- Clamps a pair of ball bearings in the housing of an electric cylinder.
- Height 0 is the housing's face. The bearings' outer rings, 47 outside, end 1 mm below it; only these rings, outside 38 diameter, may be touched.
- A 25 mm screw turns through the middle.
- Four M5 screws, 50 long, come up through the housing on a 58 circle and end 6 mm above its face. Their heads are underneath.
- A tube of 70 bore surrounds the space.
- On top stands a rubber buffer, 32 bore, 56 outside, 25 high. The moving nut comes down to height 36 in normal use and must not touch the buffer.
- Loads: 5.4 kN upward from the bearings. In a runaway the buffer presses down with 9 kN on average.
- 600 a year, greasy surroundings.

The screws arrive from below, so this ring has to be their nut. C45 does that in little height: M5 threads run right through 6.4 mm of flange, and the screws fill 6.7 turns. At 5.4 kN each carries 1.35 kN, or 95 MPa.

A collar of 46.9 enters the bearing seat and presses on the outer ring. It stands 1.6 mm below the flange while the ring lies 1.0 deep. With bearings of full width the flange therefore stays 0.6 clear of the housing, and the screws' force goes into the bearings. For those alone 0.2 would do. But a ring may be 0.12 narrow, or 0.25 in a bearing made for pairing, so the pair can lie up to 0.5 deeper. With a gap of 0.2 the flange would then land on the housing up to 0.3 too soon and leave the bearings loose; with 0.6 it still stays 0.1 clear. Inside, a relief of 40 diameter keeps off the inner ring.

The bore of 28 clears the screw by 1.5, and the rim of 69 clears the tube by 0.5. The flat top, at height 7, carries the buffer, whose upper end then lies at 32, below the nut.

It is turned from bar in two set-ups, tapped in a jig and blackened.

The part in build123d (millimetres):

```python
"""Bearing retainer. Four screws through the housing draw it down on the bearings' outer rings.
Heights here are the whole cylinder's: the housing's face, 0 in the brief, lies at BARREL_Z."""

from math import cos, radians, sin, tan
from build123d import *

BEARING_Z = 324
BEARING_D = 47
BEARING_W = 14
RETAINER_TOP, RETAINER_PCD, RETAINER_GAP = 360, 58, 0.6  # a narrow pair of bearings takes up to 0.5 of the gap
BARREL_BORE = 70
BARREL_Z = 353


def sind(a):
    return sin(radians(a))


def cosd(a):
    return cos(radians(a))


def tand(a):
    return tan(radians(a))


def bolt_circle(pcd, count, start=0):
    return [(pcd / 2 * cosd(start + 360 * k / count), pcd / 2 * sind(start + 360 * k / count)) for k in range(count)]


def half_section(*points):
    """Half the section of a turned piece, through (radius, z) or (radius, z, chamfer)."""
    ring = []
    for before, p, after in zip(points[-1:] + points, points, points[1:] + points[:1]):
        here = Vector(p[0], 0, p[1])
        ring += [here + (Vector(q[0], 0, q[1]) - here).normalized() * p[2] for q in (before, after)] if len(p) > 2 else [here]
    return Face(Wire.make_polygon(ring))


def hole(d, depth, point=False):
    """What a drill takes out, from z = 0 down."""
    tip = d / 2 / tand(70) if point else 0
    return Solid.revolve(half_section((0, 1), (d / 2, 1), (d / 2, -depth), (0, -depth - tip)), 360, Axis.Z)


def drilled(tool, places):
    return [(p if isinstance(p, Location) else Pos(*p)) * tool for p in places]


RETAINER_HOLES = bolt_circle(RETAINER_PCD, 4)
BEARING_TOP = BEARING_Z + 2 * BEARING_W

pilot, rim, under = BEARING_D / 2 - 0.05, BARREL_BORE / 2 - 0.5, BARREL_Z + RETAINER_GAP
with BuildPart() as retainer:
    revolve(half_section((20, BEARING_TOP), (pilot, BEARING_TOP, 0.3), (pilot, under), (rim, under, 0.5), (rim, RETAINER_TOP, 0.5),
                         (14, RETAINER_TOP, 0.5), (14, BEARING_TOP + 2), (20, BEARING_TOP + 2)), Axis.Z)
    add(drilled(hole(5, RETAINER_TOP - under), [(x, y, RETAINER_TOP) for x, y in RETAINER_HOLES]), mode=Mode.SUBTRACT)

result = retainer.part
```
